- Upper floor of a driverless forklift's welded chassis; carries a 175 kg battery and a 31 kg power pack, indoors. 150 a year.
- Datum: floor, rear centre; x right, y forward, mm. Top at z 460.
- Skin's inner faces: x ±542, y 3 and 1227; rear corners R162.
- Uprights welded below at x ±292, at y 1010, and ahead of that at x ±370 and ±510; above at x ±320. The mast's tie rods pull on those above, and the truck, 2,450 kg, is slung by them.
- Drive plate, let in from above: 548 x 516, R20, centred at y 288. It lies on a frame welded under the deck, x ±282, y 12 to 590.
- Mast: within x ±276, from y 1035 forward.
- Battery tracks, M8: x ±330, ±405; y 485, 725. Clamps, M10: x ±451; y 580, 630. Stop, M12: 510, 605.
- Pack, M10: x ±24; y 774, 974.
- Ballast nuts M20 with 37 washers, standing into it: x ±420; y 200, 540.
- Door hooks, 8 x 6: x ±520; y 405, 805.
- Cables, 50 grommets: (-478, 800), (±440, 1100).
- M6 skin screws at z 450: sides y 220, 345, 865, 950, 1190; rear x ±371; front x ±347, ±477.

The skin screws decide the thickness more than the 206 kg on top. They enter the edge, and a 20 mm plate leaves 7 mm of steel on each side of an M6 thread. It also gives the battery's and pack's screws full threads without nuts underneath. The uprights above pull harder than the battery presses: on vertical slings the truck hangs 12 kN on each, 28 mm outside the upright below. Even if one foot, 54 mm long, took all of that, the plate would bend at 93 MPa, 27% of the 345 MPa at which S355 yields.

The plate is S355, laser-cut in one piece. The window for the drive plate is 552 x 520, which leaves 2 mm all round. At the front a throat, 564 wide, opens from y 1020, so the mast passes with 6 mm on each side. The ballast nuts stand in 50 mm holes, where a socket fits over them. The cable ways have the same diameter. The door hooks get 14 mm holes, so welding scatter doesn't keep a door from hanging.

Welding pulls a plate with such a large window. The screw holes are therefore made in a jig once the chassis is welded, and only the outline, window and large holes rely on the laser.

The part in build123d (millimetres):

```python
"""Deck."""

from build123d import *

X, Y, Z = Vector(1, 0, 0), Vector(0, 1, 0), Vector(0, 0, 1)
SIDES = (1, -1)  # right, left
UP = (Align.CENTER, Align.CENTER, Align.MIN)
PITCH = {3: 0.5, 4: 0.7, 5: 0.8, 6: 1, 8: 1.25, 10: 1.5, 12: 1.75, 16: 2, 20: 2.5}  # ISO 261 coarse


def corners(u, v, centre=(0, 0)):
    """The four points at +-u, +-v."""
    return [(centre[0] + a * u, centre[1] + b * v) for a in SIDES for b in SIDES]


def at_x(points, x):
    return [(x, y, z) for y, z in points]


def at_y(points, y):
    return [(x, y, z) for x, z in points]


def shifted(points, by):
    return [(u + by[0], v + by[1]) for u, v in points]


def mirrored(points):
    """The points on the right, then the same on the left."""
    return [(s * p[0], *p[1:]) for s in SIDES for p in points]


HALF, CORNER, SKIN, SEAM = 545, 165, 3, 2
INSIDE = HALF - SKIN
NOSE_Y = 1230
CLEAR, BELT_Z = 50, 1140  # floor clearance, seam under the hood
SIDE_DOOR_Y = 605
DOOR_HOOK_V = 200
DOOR_HOOK_IN = 22
DOOR_HOOK_HOLE = 14
PLATE = 20
DECK_Z = 440
MAIN_X = 292
CROSS_Y = 1010
HOOP_H = 40
HOOP_TOP = BELT_Z - 1
HOOP_Z = HOOP_TOP - HOOP_H / 2
SLAB_RODS = [(420, 200), (420, 540)]
DRIVE_PLATE_Y = 288
DRIVE_PLATE_W = 548
DRIVE_PLATE_L = 516
DRIVE_PLATE_R = 20
SHELL_BOSS = (1190, 140)
SIDE_SCREWS = [(y, CLEAR + PLATE / 2) for y in (220, 600, 960)] + [(y, z) for y in (220, 950) for z in (DECK_Z + PLATE / 2, HOOP_Z)] + [(SHELL_BOSS[0], DECK_Z + PLATE / 2), SHELL_BOSS]
REAR_SCREWS = [(371, z) for z in (CLEAR + PLATE / 2, DECK_Z + PLATE / 2, HOOP_Z)]
SIDE_DOOR_SCREWS = [(u, z) for u in (-260, 260) for z in (DECK_Z + PLATE / 2, HOOP_Z)]
HEADER_SCREWS = [(x, HOOP_Z) for x in (-260, 260)]
FENDER_SCREWS = [-65, 65]
FENDER_X = (MAIN_X - PLATE / 2 + INSIDE) / 2
DECK_HOLES = [(170, 110), (-478, 800), (-440, 1100), (440, 1100)]  # cable ways; the first is in the drive plate
CABLE_HOLE = 50
RUNNER_V = 120
RUNNER_SCREWS = (-405, -330, 330, 405)
RUNNER_BOLTS = [(x, SIDE_DOOR_Y + s * RUNNER_V) for s in SIDES for x in RUNNER_SCREWS]
BATTERY_BOLTS, BATTERY_STOP = corners(451, 25, (0, SIDE_DOOR_Y)), (510, SIDE_DOOR_Y)
PACK_Y = 874
PACK_BOLTS = corners(24, 100)


def at(point, way=Z, across=None):
    """The place at point whose z axis runs along way."""
    return Location(Plane(Vector(point), x_dir=across, z_dir=way))


def outline(*points, mode=Mode.ADD):
    """Sketches a polygon through (u, v) or (u, v, corner radius)."""
    with BuildSketch() as shape:
        Polygon(*[p[:2] for p in points], align=None)
        for p in points:
            if len(p) > 2:
                fillet(shape.vertices().sort_by_distance((*p[:2], 0))[0], p[2])
    add(shape.sketch, mode=mode)


def both_ways(*half):
    """The points of a right half, and their mirror images in reverse."""
    return [*half, *[(-p[0], *p[1:]) for p in reversed(half)]]


def holes(points, d):
    with Locations(*points):
        Circle(d / 2, mode=Mode.SUBTRACT)


def windows(points, w, h, r):
    with Locations(*points):
        RectangleRounded(w, h, r, mode=Mode.SUBTRACT)


def boss(spots, way, d, length, mode=Mode.ADD):
    with Locations(*[at(p, way) for p in spots]):
        Cylinder(d / 2, length, align=UP, mode=mode)


def drill(spots, way, d, depth):
    boss(spots, way, d, depth, Mode.SUBTRACT)


def tap(spots, way, m, depth):
    """Blind tapped holes; the tap drill runs three pitches further."""
    drill(spots, way, m - PITCH[m], depth + 3 * PITCH[m])
    drill(spots, way, m, depth)


def edge_taps(z):
    """The skin's screws in the edge of the plate or hoop that lies at z."""
    side = [p for p in SIDE_SCREWS + shifted(SIDE_DOOR_SCREWS, (SIDE_DOOR_Y, 0)) if p[1] == z]
    rear = [p for p in mirrored(REAR_SCREWS) + HEADER_SCREWS if p[1] == z]
    return [*[(at_x(side, s * INSIDE), -s * X) for s in SIDES], (at_y(rear, SKIN), Y)]


with BuildPart() as deck:
    with BuildSketch(Plane.XY.offset(DECK_Z)):
        throat = MAIN_X - PLATE / 2
        outline(*both_ways((INSIDE, SKIN, CORNER), (INSIDE, NOSE_Y - SKIN), (throat, NOSE_Y - SKIN), (throat, CROSS_Y + PLATE / 2, 10)))
        windows([(0, DRIVE_PLATE_Y)], DRIVE_PLATE_W + 2 * SEAM, DRIVE_PLATE_L + 2 * SEAM, DRIVE_PLATE_R + SEAM)
        holes(corners(INSIDE - DOOR_HOOK_IN, DOOR_HOOK_V, (0, SIDE_DOOR_Y)), DOOR_HOOK_HOLE)
        holes(DECK_HOLES[1:] + mirrored(SLAB_RODS), CABLE_HOLE)
        holes(RUNNER_BOLTS, 8)
        holes(BATTERY_BOLTS + shifted(PACK_BOLTS, (0, PACK_Y)), 10)
        holes([BATTERY_STOP], 12)
    extrude(amount=PLATE)
    for spots, way in edge_taps(DECK_Z + PLATE / 2):
        tap(spots, way, 6, 12)
    tap(mirrored([(FENDER_X + x, NOSE_Y - SKIN, DECK_Z + PLATE / 2) for x in FENDER_SCREWS]), -Y, 6, 12)

result = deck.part
```
